- Keeps hose water and pesticide out of a drone's electronics bay, between a plastic shell's rim and a flat 2 mm metal lid.
- With the lid screwed down on metal stops, the gap is 1.4 mm.
- Shell outline, from the craft's middle, as corners (x, y) with radius, mirrored in x: (52, −316) R110; (136, −252) R110; (169, −168) R90; (126, −50) R200; (136, 205) R220; (42, 388) R44.
- The rim is flat from 7.3 to 19 mm inside that outline, where the hatch opens. The lid's edge lies 5 mm inside it.
- The lid comes off for repairs and must go back without the seal shifting.
- One per craft, 300 a year.

A wide, thin lid on a moulded rim needs a seal that follows unevenness at low pressure. Closed-cell foam does that and doesn't soak up liquid. I take 2 mm sheet: the 1.4 mm gap squeezes it by 30%.

The ring runs from 8 to 18 mm inside the shell's outline. That makes it 10 mm wide. It stays 0.7 mm clear of the rim's rounded edge and 1 mm clear of the hatch, so its whole width bears on flat plastic and under the lid.

It is cut in one piece, because a joint would be the first place to leak. An adhesive back holds it to the rim while the lid is lowered or taken off.

The model, in CadQuery:

```python
"""Rim seal."""

import cadquery as cq

RUBBER = 2
BODY_PLAN = [(52, -316, 110), (136, -252, 110), (169, -168, 90), (126, -50, 200), (136, 205, 220), (42, 388, 44)]
RIM_SEAL = (8, 18)  # its edges, from the outline inward


def body_plan(inset):
    """The body's outline, moved inward by inset."""
    corners = BODY_PLAN + [(-x, y, r) for x, y, r in BODY_PLAN[::-1]]
    plan = cq.Wire.makePolygon([cq.Vector(x, y, 0) for x, y, _ in corners], close=True)
    for x, y, r in corners:
        corner = min(plan.Vertices(), key=lambda v: (v.Center() - cq.Vector(x, y, 0)).Length)
        plan = plan.fillet2D(r, [corner])
    return cq.Workplane("XY").newObject([plan]).toPending().offset2D(-inset)


# Closed-cell foam between the body's rim and the deck
seal = body_plan(RIM_SEAL[0]).extrude(RUBBER).cut(body_plan(RIM_SEAL[1]).extrude(RUBBER))

result = seal
```
